- Job: the turning housing of an aircraft's lift motor. It carries the magnets round the stator and drives the rotor hub. Heights run from the motor's middle plane.
- Magnet ring: 287 mm outside, from -32 to 29 mm, bonded in. The stator inside is 272 mm across and reaches up to 30 mm; the air gap is 1 mm.
- Shaft: flange 120 mm across, top face at 52 mm, spigot 40 mm, six M8 threads on a 100 mm circle at 50, 90, 130, 230, 270 and 310°.
- Hub: its foot, 124 mm across, stands on the bell and is screwed through it to the shaft. Level with the foot's underside, two arms 64 mm wide reach out to a radius of 104 mm.
- Leads over the stator rise to 46 mm at a radius of 97 mm.
- Rotor brake, fixed under the crown: its case rises to 46 mm out to a radius of 105 mm, its pad to 49 mm out to a radius of 67.5 mm.
- Blade roots turn with it, above 68 mm.
- 340 N m at most, 1,900 rpm, in rain. The finished rotor must be balanced on it.
- 30,000 a year.

Torque hardly loads the bell: 340 N m through a 4 mm crown at 123 mm radius is about 1 MPa in shear. What matters is holding the magnets true in a 1 mm gap, and low weight. A356, investment cast, gives a thin closed shell that keeps rain off the stator.

The wall round the magnets is 4.5 mm, with a shoulder that sets the ring's height. The crown is about 4 mm thick and rises toward the middle, so it clears the leads by 1.7 mm, the brake's case by 1.15 mm and the brake's pad by 0.76 mm; it must not grow thicker underneath. The centre plate is 6 mm thick, from 52 to 58 mm, and is clamped between shaft flange and hub; the screws carry the thrust past it.

Magnet seat and 40 mm pilot are turned in one chucking, so they run true to each other. The top is then faced and six 9 mm holes are drilled.

For balancing, twelve small lugs stand on the shoulder and a rib runs right round the band, metal that can be taken away without touching the walls. The lugs' feet come through the sloping wall and hang inside down to 32 mm, 2 mm above the stator.

Two short ribs would fall short. Opposite each other and spanning 38° each, one could correct 580 g mm in line with them, but square to that line both together only about 97 g mm. The magnet ring, 2.58 kg and up to 0.05 mm off centre in its seat, can bring 129 g mm, of which 106 g mm fall to the rib. The cast wall's unevenness comes on top: if the wall lies 0.15 mm off the seat's centre, it brings the rib about 1,380 g mm more. For turning, the casting is therefore centred by its band to within 0.15 mm. Together that is about 1,490 g mm; the whole rib, 10 mm wide and 1.5 mm high, can correct up to 1,780 g mm in any direction, with half its length cut away. It weighs 38 g, 30 g more than the two short ones.

CAD program (FreeCAD, mm):

```python
"""Motor bell."""

import math
import FreeCAD as App
import Part
from FreeCAD import Vector

LEAD_IN = 0.5  # chamfer of bores, pins and spigots
CLEAR = {3: 3.4, 4: 4.5, 5: 5.5, 6: 6.6, 8: 9, 10: 11, 12: 13.5}  # ISO 273 medium
Z = Vector(0, 0, 1)
MAGNET_RING = (287, 274)
MAGNET_Z = (-32, 29)
SHAFT_FLANGE_Z = (39, 52)
SHAFT_PILOT = (40, 62)
BAND_D, BAND_H, BELL_CROWN, BELL_TOP = 296, 64, (246, 50), 58
BAND_RIB = (299, -12, 10)  # balancing rib, right round the band: circle, height of its middle, width; low enough for the lathe's swing
BELL_LUG = (272, 11, 52)  # balancing lugs: circle, size, top
HUB_PCD = 100
HUB_SCREW_ANGLES = (50, 90, 130, 230, 270, 310)
HUB_D = 124


def sin(angle):
    return math.sin(math.radians(angle))


def cos(angle):
    return math.cos(math.radians(angle))


def circle_of(diameter, angles, z=0):
    return [Vector(diameter / 2 * cos(a), diameter / 2 * sin(a), z) for a in angles]


def oblong(x0, x1, y0, y1):
    return [(x0, y0), (x1, y0), (x1, y1), (x0, y1)]


def lathe(points):
    """Solid turned about z, from the corners (diameter, z[, radius]) of its half section."""
    spots = [Vector(p[0] / 2, 0, p[1]) for p in points]
    runs = []
    for k, (p, spot) in enumerate(zip(points, spots)):
        radius = p[2] if len(p) > 2 else 0
        if not radius:
            runs.append([spot])
            continue
        back = (spots[k - 1] - spot).normalize()
        on = (spots[(k + 1) % len(spots)] - spot).normalize()
        half = back.getAngle(on) / 2
        middle = (back + on).normalize()
        runs.append([spot + back * (radius / math.tan(half)),
                     spot + middle * (radius / math.sin(half) - radius),
                     spot + on * (radius / math.tan(half))])
    edges = []
    for run, following in zip(runs, [*runs[1:], runs[0]]):
        if len(run) == 3:
            edges.append(Part.Arc(*run).toShape())
        edges.append(Part.LineSegment(run[-1], following[0]).toShape())
    face = Part.Face(Part.Wire(edges))
    return Part.makeSolid(face.revolve(Vector(0, 0, 0), Z, 360))


def eased(d, z, outward, along):
    """A corner (diameter, z) between a face and a seat: its lead-in from the face on. The face lies outward of the seat, which runs along z."""
    return [(d + 2 * outward * LEAD_IN, z), (d, z + along * LEAD_IN)]


def rod(diameter, length, at):
    return Part.makeCylinder(diameter / 2, length, at, Z)


BELL_SEAT = MAGNET_RING[0] + 0.1


def bell_section():
    half, under = BAND_H / 2, SHAFT_FLANGE_Z[1]
    return [*eased(BELL_SEAT, -half, 1, 1)[::-1], (BAND_D, -half), (BAND_D, half), (BAND_D - 10, half),
            (*BELL_CROWN, 10), (HUB_D + 16, BELL_CROWN[1] + 4, 2), (HUB_D + 8, BELL_TOP),
            (SHAFT_PILOT[0], BELL_TOP), *eased(SHAFT_PILOT[0], under, 1, 1)[::-1],
            (HUB_D + 4, under), (HUB_D + 4, BELL_CROWN[1]), (BELL_CROWN[0] - 2, BELL_CROWN[1] - 4, 6),
            (BELL_SEAT - 9, half - 2), (BELL_SEAT - 9, MAGNET_Z[1]), (BELL_SEAT, MAGNET_Z[1])]


def bell_body():
    bell = lathe(bell_section())
    lugs = [rod(BELL_LUG[1], BELL_LUG[2] - BAND_H / 2, at)
            for at in circle_of(BELL_LUG[0], [a + d for a in range(0, 360, 60) for d in (-6, 6)], BAND_H / 2)]
    crest, z, width = BAND_RIB
    rib = lathe(oblong(BAND_D - 6, crest, z - width / 2, z + width / 2))
    return bell.multiFuse([*lugs, rib]).removeSplitter()


BELL_HOLES = [rod(CLEAR[8], BELL_TOP - SHAFT_FLANGE_Z[1], at)
              for at in circle_of(HUB_PCD, HUB_SCREW_ANGLES, SHAFT_FLANGE_Z[1])]

result = bell_body().cut(BELL_HOLES)
Part.show(result)
```
